This part carries one rear caster of a 2 ton floor jack on the outside of the frame. We need 200,000 a year.

Take the caster's upright stem axis and the part's top face as datum. The frame's flat steel face is 31.5 mm from the axis. The stem has an 8 mm square neck, 2.6 mm long, which must not turn while its M8 nut is tightened from above on a 15 mm washer. Below lies a 1 mm race cup with a raised ring, 29 mm in mean diameter and 1.5 mm high, which must nest in the part.

The caster pushes up with 4.2 kN, at a point up to 7 mm from the axis in any direction. Its fork turns within 21 mm of the axis from 7 mm below datum, and fork and wheel within 26 mm from 17 mm below. Expect wet concrete floors and knocks.

The load bends the part where it meets the frame: 4.2 kN × (31.5 + 7) mm = 162 Nm. A flat 3 mm shelf, 57 mm wide there, would see about 1,900 MPa. So the shelf gets a skirt all round except at the frame.

The skirt is 26 mm deep at the frame, where bending is greatest, and slopes up to 10 mm at the outer end, clear of the turning caster. The shelf widens from a 25 mm radius round the stem to 57 mm at the frame, which also lengthens the weld.

At this volume it is blanked and drawn from 3 mm S355, then pierced and welded on. Drawing asks for 2° of draft on the skirt and a generous edge, 7 mm outside and 4 mm inside. The same press stroke raises the ring that the race cup nests in. The stem's hole is 8.2 mm square, so the neck drops in and can't turn.

The part in FreeCAD (millimetres):

```python
"""Caster bracket."""

from math import atan2, cos, degrees, radians, sin, tan
import FreeCAD as App
import Part
from FreeCAD import Vector


def step(point, length, angle):
    """The point that lies a length further on, at an angle from +x."""
    return point[0] + length * cos(radians(angle)), point[1] + length * sin(radians(angle))


INSIDE = 35
PLATE_T = 4
OUTSIDE = INSIDE + PLATE_T
PAD_H = 1.5
PLAY = 0.2
CASTER_Y = 72
SHELF_T = 3
SHELF_R = 25
SHELF_EDGE = 7
SHELF_ROOT = 28.5
SHELF_L = CASTER_Y - OUTSIDE - PAD_H
SHELF_SIDE = [(SHELF_L, 5), (SHELF_L, -26), (SHELF_L - 7, -26), (SHELF_L - 10, -20, 3), (-5, -10, 30), (-30, -10), (-30, 5)]
RACE_R = 14.5
RACE_H = 1.5
NECK_AF = 8
NECK_R = 1
DRAFT = 2
UP = Vector(0, 0, 1)


def polygon_face(points):
    """The flat face within a closed outline."""
    return Part.Face(Part.makePolygon(points + points[:1]))


def race_ridge(depth):
    """The raised ring that the balls run under, at a depth below the bracket's top."""
    foot = 4.5 - depth * tan(radians(12))
    return [(RACE_R - foot, -depth), (RACE_R - foot + 3.3, RACE_H - depth), (RACE_R + foot - 3.3, RACE_H - depth), (RACE_R + foot, -depth)]


def shelf_section(inset, height, start):
    """The upright section from x = start out to the drafted side, with its rounded top edge."""
    # wide at the lower end, and drafted inwards on the way up
    radius = SHELF_R - inset + (inset + height) * tan(radians(DRAFT))
    top_radius = SHELF_R - inset + inset * tan(radians(DRAFT))
    edge = SHELF_EDGE - inset
    centre = top_radius - edge / tan(radians(45 + DRAFT / 2)), -inset - edge
    low_x, low_z = step(centre, edge, DRAFT)
    mid_x, mid_z = step(centre, edge, 45 + DRAFT / 2)
    low = Vector(low_x, 0, low_z)
    high = Vector(centre[0], 0, -inset)
    outline = Part.makePolygon([
        high,
        Vector(start, 0, -inset),
        Vector(start, 0, -inset - height),
        Vector(radius, 0, -inset - height),
        low,
    ])
    rounding = Part.Arc(low, Vector(mid_x, 0, mid_z), high).toShape()
    return Part.Face(Part.Wire(outline.Edges + [rounding]))


def shelf_form(skin):
    """All that lies under a caster bracket's lower face (skin 0) or upper face (skin SHELF_T); the top is z = 0."""
    inset, flare = SHELF_T - skin, degrees(atan2(SHELF_ROOT - SHELF_R, SHELF_L))
    height = 35
    nose = shelf_section(inset, height, 0).rotated(Vector(), UP, 180 + flare)
    nose = nose.revolve(Vector(), UP, 180 - 2 * flare)
    # each flared side reaches 10 past the middle, so that the two overlap
    section = shelf_section(inset, height, -10)
    length = Vector(0, SHELF_L + 15, 0)
    right = section.extrude(length).rotated(Vector(), UP, -flare)
    left = section.rotated(Vector(), UP, 180).extrude(length).rotated(Vector(), UP, flare)
    form = nose.multiFuse([right, left]).removeSplitter()
    ridge = polygon_face([Vector(x, 0, z) for x, z in race_ridge(inset)]).revolve(Vector(), UP, 360)
    return form.fuse(ridge).removeSplitter()


side_form = polygon_face([Vector(-40, c[0], c[1]) for c in SHELF_SIDE]).extrude(Vector(80, 0, 0))
for y, z, radius in [c for c in SHELF_SIDE if len(c) == 3]:
    corner = min(side_form.Edges, key=lambda e: e.CenterOfMass.distanceToPoint(Vector(0, y, z)))
    side_form = side_form.makeFillet(radius, [corner])

neck_w = NECK_AF + PLAY
neck = Part.makeBox(neck_w, neck_w, SHELF_T, Vector(-neck_w / 2, -neck_w / 2, -SHELF_T))
neck = neck.makeFillet(NECK_R, [e for e in neck.Edges if e.BoundBox.ZLength > SHELF_T / 2])

result = shelf_form(SHELF_T).cut(shelf_form(0)).common(side_form).cut(neck).removeSplitter()
Part.show(result)
```
